A running robot's forearm is a plain strut between the elbow and a rubber ball that takes the place of a hand.

- Upper socket: 28.7 mm bore, 15 mm deep, its mouth 54 mm below the elbow axis.
- Ball: 60 mm across, centred 232 mm below the axis, with a 28.7 mm bore that ends 6 mm beyond its centre.
- Both sockets are plain, with no threads or cross holes.
- Load: 172 N sideways at the ball, from the elbow drive's peak torque.
- The arm swings at every stride, so weight here counts.
- Outdoors and dry; visible, handled by people.
- 200 a year.

Plain sockets suggest drawn tube, simply sawn to length and bonded at both ends. The size that fits is 28.575 mm, or 1 1/8 inch, and it leaves about 0.06 mm all round for glue. The length runs from floor to floor: 15 mm in the upper socket, then down to 6 mm past the ball's centre, 199 mm in all.

The worst bending is at the upper socket's mouth: 172 N × 178 mm = 30.6 N m. With a 1.5 mm wall the section modulus is 821 mm³, so the stress is 37 MPa, far below what 6061-T6 bears. The tube weighs about 69 g.

There are no holes or threads. They would weaken the wall, and the glue has 1,350 mm² even in the shorter socket. The tube is anodised to keep its surface in use.

CAD program (build123d, mm):

```python
"""Forearm tube."""

from build123d import *

FOREARM = 232
FOREARM_BLOCK = (-36, -54)
FOREARM_D = 28.575
FOREARM_WALL = 1.5
FOREARM_SOCKET = 15
BALL_SOCKET = 6


def top_view(z):
    return Plane.XY.offset(z)


with BuildPart() as tube:
    with BuildSketch(top_view(-FOREARM - BALL_SOCKET)):
        Circle(FOREARM_D / 2)
        Circle(FOREARM_D / 2 - FOREARM_WALL, mode=Mode.SUBTRACT)
    extrude(amount=FOREARM + BALL_SOCKET + FOREARM_BLOCK[1] + FOREARM_SOCKET)

result = tube.part
```
